A braided cable bundle, 9 mm thick, passes through a hollow aluminium trunnion into a robot's upper arm and is worked to and fro as the arm swings 90° each way. Design the lining that keeps it off the metal edges. The trunnion has a plain 42 mm bore, 33 mm long from its outer face to its inner end, with 0.3 mm chamfers. Six M4 button heads on the 87 mm outer face, each 7.6 mm wide and evenly spaced on a 77 mm circle with the bottom midway between two, leave a 69 mm circle free, and beyond the inner end there is open room for at least 5 mm. Keep 30 mm of free bore so that the plugs can be threaded through. The bundle never rests on the bottom of the bore. A fitter must be able to put it in from outside without tools, after the trunnion is bolted on; 120 a year.

Cable braid wants a smooth, slippery surface with round edges, and 120 a year doesn't pay for a mould. I print the bush in PA12 and tumble it smooth.

It is a sleeve 41.7 mm outside, 0.3 mm loose in the trunnion, with a 35 mm bore. Both mouths are rounded to 3 mm, nearly the full 3.35 mm wall, so the bundle meets no corner where it bends. A 47 mm collar, 2 mm thick, stops it at the outer face.

At the inner end two 1 mm slits free a tongue 10 mm wide and 20 mm long. Its barb stands 0.7 mm past the bore and snaps behind the trunnion's end with 0.2 mm of play. Bending it in strains the root by about 1.5 × 3.35 × 0.7 / 18.2² = 1%, which PA12 takes. The tongue belongs at the bottom, where the cables don't rub on the slits. A round collar alone doesn't keep it there: the bush is loose, and the swinging bundle can turn it until the slits lie under the braid. So the collar has an ear at the bottom, 2 mm thick, 30 mm wide and reaching 38 mm from the axis. It lies between two screw heads, which leave 38.5 - 7.6 = 30.9 mm, so the bush can turn by no more than about 1° each way.

CAD program (CadQuery, mm):

```python
"""Shoulder bush. z points outward, with the trunnion's outer face at z = 4; -y is down."""

import cadquery as cq

TRUNNION_T = 4
TRUNNION_START, TRUNNION_SEAT = -29, 42  # inner end, bore diameter
BUSH_BORE, BUSH_COLLAR, BUSH_LIP, BUSH_PLAY = 35, (47, 2), 3, 0.3  # lines the trunnion for the harness
BUSH_TONGUE, BUSH_SLIT, BUSH_BARB = (10, 20), 1, (0.7, 1.8)  # its catch lies below, where the harness never rubs
BUSH_EAR = (30, 38)  # width, reach from the axis; between two of the trunnion's screw heads it keeps the catch below
COLLAR_ROUND = 1.5

seat_d, face, end, (collar_d, collar_t) = TRUNNION_SEAT, TRUNNION_T, TRUNNION_START - 2, BUSH_COLLAR
r, (width, length), (barb, ramp) = (seat_d - BUSH_PLAY) / 2, BUSH_TONGUE, BUSH_BARB

catch = (
    cq.Workplane("XZ")
    .polyline([(r, end), (seat_d / 2 + barb, end + ramp), (r, end + ramp)])
    .close()
    .revolve(360, (0, 0), (0, 1))
    .intersect(cq.Workplane(origin=(0, -r, end)).box(width, r, length, centered=(True, True, False)))
)

bush = (
    cq.Workplane("XZ")
    .moveTo(r, end)
    .lineTo(r, face)
    .lineTo(collar_d / 2, face)
    .lineTo(collar_d / 2, face + collar_t - COLLAR_ROUND)
    .tangentArcPoint((-COLLAR_ROUND, COLLAR_ROUND))
    .lineTo(BUSH_BORE / 2 + BUSH_LIP, face + collar_t)
    .tangentArcPoint((-BUSH_LIP, -BUSH_LIP))
    .lineTo(BUSH_BORE / 2, end + BUSH_LIP)
    .tangentArcPoint((BUSH_LIP, -BUSH_LIP))
    .close()
    .revolve(360, (0, 0), (0, 1))
)

ear_width, ear_reach = BUSH_EAR
ear = (
    cq.Workplane(origin=(0, 0, face))
    .center(0, -ear_reach / 2)
    .rect(ear_width, ear_reach)
    .extrude(collar_t)
    .cut(cq.Workplane(origin=(0, 0, face)).circle(seat_d / 2).extrude(collar_t))  # keeps the ear out of the rounded mouth
)

slits = (
    cq.Workplane(origin=(0, -r, end))
    .pushPoints([(-(width + BUSH_SLIT) / 2, 0), ((width + BUSH_SLIT) / 2, 0)])
    .rect(BUSH_SLIT, r)
    .extrude(length)
)

result = bush.union(catch).union(ear).cut(slits)
```
